- The front end of a small brass telescope: it shades and guards the objective and finishes the tube to the eye.
- Datum: the front shoulder of the objective cell, a rim 39 mm across.
- Ahead of the datum the cell has a 34.5 x 0.5 mm outside thread, 5 mm long, then a plain nose 33 mm across that ends 27.5 mm ahead. The glass lies just inside the nose.
- The light entering is 23.5 mm across and spreads 1.5° to each side.
- The telescope's length limit leaves 70 mm ahead of the datum.
- People take it off by hand to clean the glass, stand the telescope on it, and may lift the whole 12.5 N product by it.
- Dry rooms; 800 needed yearly.

People will stand the telescope on its front end, so the hood must reach past the nose. At 35 mm long it ends 7.5 mm ahead of it and keeps the glass off the table.

It is turned from hollow bar in free-cutting brass C360. The 34 mm bore clears the nose by 0.5 mm all round and lies well outside the light. The outside is 36 mm, which leaves 0.75 mm of wall behind the thread. The product's weight acts about 100 mm behind that section, so gripping it by the mouth and holding it level puts 12.5 N × 100 mm there, less than 2 MPa, and strength doesn't call for more.

A rim 40 mm across and 2.5 mm long stiffens the mouth against dents and gives the fingers an edge for unscrewing. Its edges are rounded by 1 mm. The inside thread runs 6 mm from the rear face, 1 mm more than the cell's thread, so the hood seats on the shoulder.

CAD program (OpenSCAD, mm):

```openscad
// Hood. Its mouth is at z = 0; its rear face, at z = 35, seats on the datum shoulder.

$fn = 96;
eps = 0.01;

FINE = 0.5;    // pitch and length of the tube threads, and how they end
THREAD_L = 5;
RUN_OUT = 1;
BREAK = 0.3;
HOOD_D = 36;
HOOD_L = 35;
RIM_D = 40;
RIM_L = 2.5;
RIM_R = 1;
HOOD_BORE = 34;

module rim() {
    rotate_extrude()
        hull() {
            square([RIM_D / 2 - RIM_R, RIM_L]);
            for (z = [RIM_R, RIM_L - RIM_R])
                translate([RIM_D / 2 - RIM_R, z])
                    circle(r = RIM_R);
        }
}

module hood() {
    difference() {
        union() {
            cylinder(d = HOOD_D, h = HOOD_L);
            rim();
        }
        translate([0, 0, -eps])
            cylinder(d = HOOD_BORE, h = HOOD_L + 2 * eps);
        translate([0, 0, HOOD_L - THREAD_L - RUN_OUT])
            cylinder(d = HOOD_BORE + FINE, h = THREAD_L + RUN_OUT + eps);
        translate([0, 0, -eps])
            cylinder(r1 = HOOD_BORE / 2 + BREAK + eps, r2 = HOOD_BORE / 2 - eps, h = BREAK + 2 * eps);
    }
}

hood();
```
